In two of a manipulator's disc brakes, a short-stroke air cylinder presses a friction lining on the disc. The plunger sits between the cylinder's rod and the lining.

Datum: the disc-side face of the aluminium guide plate, which is 20 mm thick with a 30 mm bore.
- With the brake off, the back of the lining lies level with this face. The lining is 29 mm across and is glued on.
- The rod's end face is then 12 mm inside the bore. The rod is 16 mm across and tapped M10, 16 mm deep.
- The lining meets the disc after 1 mm of travel. The guide plate then slides back 1 mm, which brings the opposite lining to bear.

The cylinder pushes with 2.7 kN. The disc also drags the lining sideways, with up to about 1 kN, and the rod must not take that. Indoors, some brake dust. 80 a year.

The sideways drag shapes this part. A lining fixed straight to the rod would bend the rod and wear the cylinder's bush. So the plunger has a 29.8 mm body that slides in the 30 mm bore and hands the drag to the guide plate. The body is 12 mm long. When both linings press on the disc, it stands 2 mm out of the bore; less the 1 mm chamfer at its back, 9 mm still bear.

Its front is a plain flat face for the glued lining. Behind the body, a 10 mm length of M10 thread screws into the rod until the shoulder seats on the rod's end. The shoulder, not the thread, then carries the 2.7 kN. A 7.5 mm neck, 3 mm long, lets the thread run out before that shoulder.

All of it is round, so it is turned in C45 and zinc plated.

The model, in build123d:

```python
"""Brake plunger, with the brake off. z = 0 is the middle of the disc, and z points to the cylinder; the guide plate's disc-side face is at z = 10."""

from collections import namedtuple
from build123d import *

DISC_T = 8
Brake = namedtuple("Brake", "side length holes screw rod thread pad ear")  # the cylinder's sizes to ISO 21287, its plunger, and its guide screws
LARGE_BRAKE, SMALL_BRAKE = Brake(95.5, 74, 72, 8, 20, 12, 36, (-17, 59)), Brake(75.5, 74, 56.5, 6, 16, 10, 30, (-17, 49))  # bores 80 and 63
BRAKE_PLATE_Z = 10
BRAKE_PLATE_T = 20
BRAKE_ROD_OUT = 8
BRAKE_FACE = BRAKE_PLATE_Z + BRAKE_PLATE_T
PAD_T = 5
PAD_GAP = 1
PLUNGER_Z, PLUNGER_TOP = DISC_T / 2 + PAD_GAP + PAD_T, BRAKE_FACE - BRAKE_ROD_OUT
SLEW_PLUNGER, PLUNGER = ([(0, PLUNGER_Z), (b.pad - 0.2, PLUNGER_Z, 0.5), (b.pad - 0.2, PLUNGER_TOP, 1), (b.thread - 2.5, PLUNGER_TOP), (b.thread - 2.5, PLUNGER_TOP + 3), (b.thread, PLUNGER_TOP + 3),
                          (b.thread, PLUNGER_TOP + 13, 1), (0, PLUNGER_TOP + 13)] for b in (LARGE_BRAKE, SMALL_BRAKE))


def section_corners(corners):
    """The corners of a turned piece's section, in the XZ plane."""
    spots, points = [Vector(c[0] / 2, 0, c[1]) for c in corners], []
    for k, (corner, spot) in enumerate(zip(corners, spots)):
        neighbours = (spots[k - 1], spots[(k + 1) % len(spots)])
        points += [spot + (n - spot).normalized() * corner[2] for n in neighbours] if len(corner) > 2 else [spot]
    return points


def half_section(corners):
    return Face(Wire.make_polygon(section_corners(corners)))


section = PLUNGER

with BuildPart() as piece:
    revolve(half_section(section), Axis.Z)

result = piece.part
```
